Five lever clamps at 10 mm pitch receive the 240 V supply wires of a car-charging post, and this part houses them, together with the socket of a plug-in connector that takes earth and two 30 A lines onward. Measured from the middle clamp, the wires' entry and the plate behind, flat bars 7.6 mm wide and 2 mm thick lie 9.2 mm out, and the levers swing 100° on an insulating 3 mm pin, 9.5 mm up and 26.5 mm out. The connector, 29.8 × 21.4 mm with three 3.6 mm pins, enters from below, 50 mm to the right and 13 mm out, from 5 mm under the entry to 13 mm above it; bars need 3 mm of air between them, no finger may touch live metal when the connector is out, and 4,000 are needed a year. A 2 mm lid, 24 mm out, covers bars and socket; three M4 screws hold it and the block on the plate, 15 mm left and 48.5 mm up, 31.4 mm right and 29 mm up, and 59 mm right and 57 mm up. An ear 10 mm wide runs from the earth bar up and left at 45° to a stud 1.9 mm left and 59.9 mm up. A clip 7 mm long presses each of the connector's pins on its bar, and the connector's side latches hook over ridges on the socket's flanks, 3 mm above the entry.

Live copper rests directly on this part, so it is moulded in flame-retardant, glass-filled PBT. At 10 mm pitch the bars lie only 2.4 mm apart, less than the 3 mm asked, so each runs in its own channel, with a wall between neighbours that rises well past the copper.

The clamps' end is almost 32 mm high, because its walls also carry the levers' pin. The pin's hole is 2.97 mm and grips it, while the edge of the lower wall stops the open levers. A rib in each chamber stops the wire.

Three channels arch over from the clamps to the connector's socket, so that each bar can stay flat and in one piece. The socket ends in a 2 mm wall with 4 mm holes: the pins pass, a finger doesn't. Funnels 6 mm wide lead the pins in.

Channels and socket open to the front; two slides form the wires' mouths and the pins' holes. The hole for the levers' pin runs sideways through all six walls of the chambers, so it is drilled and reamed after moulding.

The part in build123d (millimetres):

```python
"""Terminal block. X right, Y up from the wires' entry, Z toward the front from the plate; the middle clamp is at X = -22."""

from math import cos, radians, sin, tan
from build123d import *

SIDES = (1, -1)
DRAFT = 1
RIB_DRAFT = 0.6
LOW = (Align.CENTER, Align.CENTER, Align.MIN)
CLEAR = {2.9: 3.2, 3.5: 4, 4: 4.5, 4.2: 4.6, 5: 5.5, 6: 6.6}
BLOCK_X = -22
BLOCK_PITCH = 10
BLOCK_WALL = 2
BLOCK_DRAFT = 0.6
CHANNEL = 8.6
WIRE_MOUTH = 6
POLES, CHAMBER_L, SPARE_L, STRIPPED = [BLOCK_X + k * BLOCK_PITCH for k in range(-2, 3)], 30.5, 44, 13  # two spare, earth, L1, L2
BAR_Z = 9.2
BAR_T = 2
BAR_TIP = 2.3
BUS_Y, BUS_R, ARCH_Y = 33, 25, 24  # where the bars turn, the radius of the outermost, the foot of their arch
LEVER_AT = (9.5, 26.5)
LEVER_BACK = 6.5
LEVER_SWING = 100
LEVER_PIN = (3, 52)
LEVER_SEAT = 2.97
SOCKET_X = 28
SOCKET_Y = -5
SOCKET_L = 18
SOCKET_HALF = 15.2
SOCKET_CATCH = (4, 8, 1)
SOCKET_WALL, SOCKET_HOLE, SOCKET_FUNNEL = SOCKET_Y + SOCKET_L, 4, 6  # the live bars lie behind this wall, out of a finger's reach
BAR_ENDS = (3, 5, 5)
BAR_EAR = 2
PRONG_D = 3.6
PRONG_TIP = 34
PRONG_Z = BAR_Z + BAR_T + PRONG_D / 2
LID_Z = 2 * PRONG_Z - BLOCK_WALL
BUS_X = (BLOCK_X + SOCKET_X + BLOCK_PITCH) / 2
BLOCK_SCREWS = [(-37, 48.5), (9.4, 29), (37, 57)]
EARTH_EAR = Pos(BLOCK_X + BUS_R, BUS_Y) * Rot(0, 0, 135)
EARTH_REACH = 38
EARTH_EAR_W = 10
WAYS = [(1 - k) * BLOCK_PITCH for k in range(3)]
CLIP_T = 0.5
CLIP_L = 7
FACING_FRONT = Rot(90, 0, 0)
FACING_BACK = Rot(-90, 0, 0)


def lean(length, angle=DRAFT):
    return length * tan(radians(angle))


def rounds(places, z0, z1, d, mode=Mode.ADD):
    with Locations(*[(p if isinstance(p, Location) else Pos(*p)) * Pos(0, 0, (z0 + z1) / 2) for p in places]):
        Cylinder(d / 2, abs(z1 - z0), mode=mode)


def holes(places, z0, z1, d):
    rounds(places, z0, z1, d, Mode.SUBTRACT)


def bosses(places, root, tip, d, mode=Mode.ADD, draft=RIB_DRAFT):
    """Drafted bosses or cored holes, d across at the tip."""
    radii = (d / 2 + lean(abs(tip - root), draft), d / 2)[::1 if tip > root else -1]
    with Locations(*[(p if isinstance(p, Location) else Pos(*p)) * Pos(0, 0, min(root, tip)) for p in places]):
        Cone(*radii, abs(tip - root), align=LOW, mode=mode)


def countersinks(places, d):
    """Of 90 degrees, d across at the face."""
    bosses(places, d / 8, -d / 3, d / 3, Mode.SUBTRACT, 45)


def rect(x0, x1, y0, y1, r=0):
    with BuildSketch() as sketch:
        with Locations(((x0 + x1) / 2, (y0 + y1) / 2)):
            Rectangle(abs(x1 - x0), abs(y1 - y0))
        if r:
            fillet(sketch.vertices(), r)
    return sketch.sketch


def outline(points, r=0):
    area = sum(a[0] * b[1] - a[1] * b[0] for a, b in zip(points, [*points[1:], points[0]]))
    with BuildSketch() as sketch:
        Polygon(*(points if area > 0 else points[::-1]), align=None)
        if r:
            fillet(sketch.vertices(), r)
    return sketch.sketch


def drawn(sketch, root, tip, draft=DRAFT, mode=Mode.ADD, on=Plane.XY):
    """Extrudes a sketch from root to tip, narrowing toward the tip."""
    plane = on.offset(root)
    extrude(plane * sketch, abs(tip - root), dir=plane.z_dir * (1 if tip > root else -1), taper=draft, mode=mode)


def arch(grow, start, end):
    """What the earth bar's middle line spans, grown; it starts at one height on the left and ends at another on the right."""
    left, right, r = BLOCK_X - grow, SOCKET_X + WAYS[0] + grow, BUS_R + grow
    with BuildSketch() as sketch:
        add(rect(left, BUS_X, start, BUS_Y + r))
        add(rect(BUS_X, right, end, BUS_Y + r))
        fillet(sketch.vertices().group_by(Axis.Y)[-1], r)
    return sketch.sketch


def bus_way(k, wide, start, end):
    """A conductor's way from its clamp, over the arch and down to the receptacle."""
    with BuildSketch() as sketch:
        add(arch(wide / 2 - k * BLOCK_PITCH, start, end))
        add(arch(-wide / 2 - k * BLOCK_PITCH, 0, 0), mode=Mode.SUBTRACT)
    return sketch.sketch


def clip_seat(k):
    return SOCKET_X + WAYS[k], SOCKET_WALL + BAR_ENDS[k] + BAR_EAR + CLIP_L / 2


def block_outline():
    wall, half = CHANNEL / 2 + BLOCK_WALL, SOCKET_HALF + BLOCK_WALL
    with BuildSketch() as sketch:
        add(rect(POLES[0] - wall, POLES[-1] + wall, 0, SPARE_L + BLOCK_WALL, 1.5))
        add(arch(wall, ARCH_Y, ARCH_Y))
        add(rect(SOCKET_X - half, SOCKET_X + half, SOCKET_Y, ARCH_Y + BLOCK_WALL, 0.6))
        for place, angle in zip(BLOCK_SCREWS[::2], (90, 45)):  # lugs
            with Locations(Pos(*place) * Rot(0, 0, angle) * Pos(-CLEAR[4], 0)):
                SlotOverall(4 * CLEAR[4], 2 * CLEAR[4])
    return sketch.sketch


def receptacle_room():
    with BuildPart() as room:
        half = SOCKET_HALF + lean(LID_Z, BLOCK_DRAFT)
        drawn(rect(SOCKET_X - half, SOCKET_X + half, SOCKET_Y - 2, SOCKET_WALL + lean(LID_Z, BLOCK_DRAFT)), LID_Z, BLOCK_WALL, BLOCK_DRAFT)
    return room.part


def block_pocket():
    """Cores the middle of the arch out from behind."""
    with BuildPart() as pocket:
        drawn(rect(BUS_X - 3.7, BUS_X + 4.2, ARCH_Y + BLOCK_WALL, BUS_Y - 1, 1), 0, LID_Z - BLOCK_WALL, BLOCK_DRAFT)
    return pocket.part


def bar_seats():
    """Where block and lid hold the bars between them; X lies across the bar."""
    return [*[Pos(x, BUS_Y - 0.5) for x in POLES], *[Pos(SOCKET_X + x, SOCKET_Y + PRONG_TIP + 2) for x in WAYS],
            *[Pos(BUS_X, BUS_Y + BUS_R - k * BLOCK_PITCH) * Rot(0, 0, 90) for k in range(3)]]


def wire_mouths():
    return [Pos(x, 0, BAR_Z - BAR_T) * FACING_BACK for x in POLES]


def prong_mouths():
    return [Pos(SOCKET_X + x, SOCKET_WALL, PRONG_Z) * FACING_FRONT for x in WAYS]


def block_moulding():
    """Five chambers for the clamps, channels for the bars, and the receptacle. The open levers lie against the edge of the lower wall."""
    (pivot_y, pivot_z), swing, (near, far, high) = LEVER_AT, radians(LEVER_SWING), SOCKET_CATCH
    top, side = pivot_z + (LEVER_BACK - (pivot_y - BLOCK_WALL) * sin(swing)) / cos(swing), SOCKET_HALF + BLOCK_WALL
    with BuildPart() as channels:
        for channel in (*[rect(x - CHANNEL / 2, x + CHANNEL / 2, BLOCK_WALL, SPARE_L) for x in POLES[:2]],
                        *[bus_way(k, CHANNEL, BLOCK_WALL, SOCKET_WALL + BLOCK_WALL) for k in range(3)]):
            drawn(channel, BLOCK_WALL, top, BLOCK_DRAFT)
        mirror(about=Plane.XY.offset((BLOCK_WALL + top) / 2), mode=Mode.REPLACE)
    with BuildPart() as body:
        drawn(block_outline(), 0, top, BLOCK_DRAFT)
        for s in SIDES:
            drawn(outline([(SOCKET_X + s * (side + x), SOCKET_Y + y) for x, y in ((-1, near - 3), (high, far - 1), (high, far), (-1, far))]), 0, LID_Z, BLOCK_DRAFT)
        for low in (rect(-60, 60, CHAMBER_L, 80), rect(BUS_X - 3, 60, SOCKET_Y - 2, 80)):
            drawn(low, top, LID_Z, mode=Mode.SUBTRACT)
        add(channels.part, mode=Mode.SUBTRACT)
        add([receptacle_room(), block_pocket()], mode=Mode.SUBTRACT)
        for k in range(3):  # keeps each clip's foot against its bar
            drawn(Pos(*clip_seat(k)) * rect(-CHANNEL / 2 - 0.3, CHANNEL / 2 + 0.3, -1, 1), BLOCK_WALL, BAR_Z - CLIP_T, BLOCK_DRAFT)
        for seat in (*bar_seats(), *[Pos(x, BAR_TIP + STRIPPED + 1) for x in POLES]):  # the last five stop the wires
            drawn(seat * rect(-CHANNEL / 2 - 0.3, CHANNEL / 2 + 0.3, -0.7, 0.7), BLOCK_WALL, BAR_Z, BLOCK_DRAFT)
        drawn(EARTH_EAR * rect(BUS_R, EARTH_REACH, -EARTH_EAR_W / 2 - 0.5, EARTH_EAR_W / 2 + 0.5), LID_Z, BAR_Z, mode=Mode.SUBTRACT)
        holes(wire_mouths(), 0, BLOCK_WALL + 1, WIRE_MOUTH)
        holes(prong_mouths(), 0, -BLOCK_WALL - 1, SOCKET_HOLE)
        countersinks(prong_mouths(), SOCKET_FUNNEL)
        bosses(BLOCK_SCREWS, LID_Z, 0, CLEAR[4], Mode.SUBTRACT)
    return body.part


length = LEVER_PIN[1]
with BuildPart() as body:
    add(block_moulding())
    holes([Pos(BLOCK_X, *LEVER_AT) * Rot(0, 90, 0)], -length / 2 - 2, length / 2 + 2, LEVER_SEAT)

result = body.part
```
